On the outside of each shoulder of a toy robot a lamp should glow amber through a round window. The ABS shoulder ends in a flat face 25.4 mm across, with a raised ring on it, 1 mm high, 21.5 mm outside and 19.1 mm inside. A 5 mm lamp stands on the axis and reaches 5.7 mm out from that face. It is put in from inside the shoulder, and its flange there lies 0.3 mm short of the wall. The shoulder guard's edge passes 14 mm above the axis and turns with the arm. The window must hide the lamp's outline somewhat, and stay in place in a 0.8 m drop. Two per robot make 200,000 a year.

Light has to come through, so the lens is amber polystyrene, which is clear, cheap and easy to cement to ABS. It is brittle, so I give it a low domed shape and no clips that could snap.

The rim is 24.4 mm across, just inside the shoulder's face and 1.8 mm clear of the guard's edge. With a 1.35 mm wall the rim is about 21.6 mm inside and drops over the 21.5 mm ring. The ring centres it and gives the cement a second face.

The dome is 7.7 mm high, which leaves 6.35 mm inside. The lamp's place alone would allow a 7.2 mm dome: its 5.85 mm inside is 0.15 mm more than the lamp needs there. But a lamp pushed fully home, with its flange on the wall, reaches 5.7 + 0.3 = 6.0 mm and would hold that lens 0.15 mm off the shoulder. The higher dome clears the seated lamp by 0.35 mm.

Eight grooves, 0.6 mm wide and 0.3 mm deep, cross on the outside and break up the lamp's outline. The mould parts at the rim, where the line is hidden.

CAD program (build123d, mm):

```python
"""Arm lens. Amber dome with a chequered face."""

import math
from build123d import *

RIB_DRAFT = 0.6
X = Vector(1, 0, 0)
Z = Vector(0, 0, 1)
ARM_LENS_R, ARM_LENS_H = 12.2, 7.7  # high enough for a lamp whose flange is on the wall


def spot(axis, level, u, v):
    """The point (u, v) of a sketch that lies square to an axis."""
    return Vector({"x": (level, u, v), "y": (u, level, v), "z": (u, v, level)}[axis])


def polar(radius, angle, u=0, v=0):
    return u + radius * math.cos(math.radians(angle)), v + radius * math.sin(math.radians(angle))


def rectangle(u0, u1, v0, v1, radius=0):
    return [(u0, v0, radius), (u1, v0, radius), (u1, v1, radius), (u0, v1, radius)]


def sewn(faces):
    solid = Solid(Shell(faces))
    return solid if solid.volume > 0 else Solid(Shell([-face for face in faces]))


def contour(outline, axis, level, inset):
    """The edges of an outline of corners (u, v) or (u, v, radius), set in by inset."""
    points = [Vector(*p[:2]) for p in outline]
    turn = math.copysign(1, sum(a.cross(b).Z for a, b in zip(points, points[1:] + points[:1])))
    corners = []
    for k, point in enumerate(points):
        into, out = (point - points[k - 1]).normalized(), (points[(k + 1) % len(points)] - point).normalized()
        point += Z.cross(into + out) * (turn * inset / (1 + into.dot(out)))
        arc = [point]
        if outline[k][2:] and outline[k][2]:
            radius = max(outline[k][2] - inset * math.copysign(1, turn * into.cross(out).Z), 0.2)
            half = math.radians(into.get_angle(out)) / 2
            leg, rise = radius * math.tan(half), radius / math.cos(half) - radius
            arc = [point - into * leg, point + (out - into).normalized() * rise, point + out * leg]
        corners.append([spot(axis, level, p.X, p.Y) for p in arc])
    edges = []
    for arc, following in zip(corners, corners[1:] + corners[:1]):
        edges += [Edge.make_three_point_arc(*arc)] if len(arc) > 1 else []
        edges.append(Edge.make_line(arc[-1], following[0]))
    return edges


def tiers(outline, axis, steps):
    """An outline extruded through steps of (level, inset): drafted walls, chamfers and crowns."""
    rings = [contour(outline, axis, *step) for step in steps]
    faces = [Face(Wire(rings[0])), Face(Wire(rings[-1]))]
    for lower, upper in zip(rings, rings[1:]):
        for a, b in zip(lower, upper):
            straight = a.geom_type == GeomType.LINE
            faces.append(Face(Wire.make_polygon([a @ 0, a @ 1, b @ 1, b @ 0])) if straight else Face.make_surface_from_curves(a, b))
    return sewn(faces)


def sphere_middle(start, end):
    """The middle of the arc from start to end whose centre lies on the axis."""
    (r0, h0), (r1, h1) = start, end
    centre = (r0 * r0 + h0 * h0 - r1 * r1 - h1 * h1) / (2 * (h0 - h1))
    return polar(math.hypot(r0, h0 - centre), math.degrees(math.atan2(h0 - centre, r0) + math.atan2(h1 - centre, r1)) / 2, 0, centre)


def turned(profile, at=(0, 0, 0), way=Z, corner=0):
    """A profile of (radius, height) revolved about way; [middle, end] in it is an arc, and [end] a piece of a sphere.

    corner: the radius on its edges.
    """
    radial = Plane(at, z_dir=way).x_dir.rotate(Axis((0, 0, 0), way), 37)
    last = profile[-1][-1] if isinstance(profile[-1], list) else profile[-1]
    here, *path = [(0, profile[0][1])] * bool(profile[0][0]) + profile + [(0, last[1])] * bool(last[0])
    with BuildPart() as body:
        with BuildSketch(Plane(at, radial, radial.cross(way))) as section:
            with BuildLine():
                for step in [*path, here]:
                    if isinstance(step, list):
                        ThreePointArc(here, step[0] if len(step) > 1 else sphere_middle(here, step[0]), step[-1])
                        here = step[-1]
                    else:
                        Line(here, step)
                        here = step
            make_face()
            if corner:
                ways = lambda vertex: [edge.tangent_at(Vector(vertex)) for edge in section.edges() if vertex in edge.vertices()]
                fillet([vertex for vertex in section.vertices() if vertex.X > 0.1 and abs(Vector.dot(*ways(vertex))) < 0.94], corner)
        revolve(axis=Axis(at, way))
    return body.solid()


def united(solids):
    return Compound(solids[0].fuse(*solids[1:]).solids()) if len(solids) > 1 else solids[0]


def less(solid, *tools):
    return Compound(solid.cut(*tools).solids())


def relief(outlines, axis, start, end, draft):
    lean = abs(end - start) / 2 * math.tan(math.radians(draft))
    return united([tiers(outline, axis, [(start, -lean), (end, lean)]) for outline in outlines])


def sunk(outlines, axis, start, end, shrunk):
    """Recesses that follow a face: the outlines, down to the shrunk body."""
    return less(relief(outlines, axis, start, end, -RIB_DRAFT), shrunk).solids()


cap = lambda wall, start=0: turned([(ARM_LENS_R - wall, start), (ARM_LENS_R - 0.1 - wall, 1.6),
                                    [(11.4 - wall, 3.1 - wall * 0.4), (9.6 - wall * 0.6, 4.5 - wall * 0.9)], [(0, ARM_LENS_H - wall)]],
                                   way=X)
lines = [rectangle(k - 0.3, k + 0.3, -w, w) for k, w in ((-6, 7), (-2, 9), (2, 9), (6, 7))]
with BuildPart() as lens:
    add(cap(0))
    add([cap(1.35, -1), *sunk(lines + [[(v, u) for u, v, _ in line] for line in lines], "x", 2, 9, cap(0.3))], mode=Mode.SUBTRACT)

result = lens.part
```
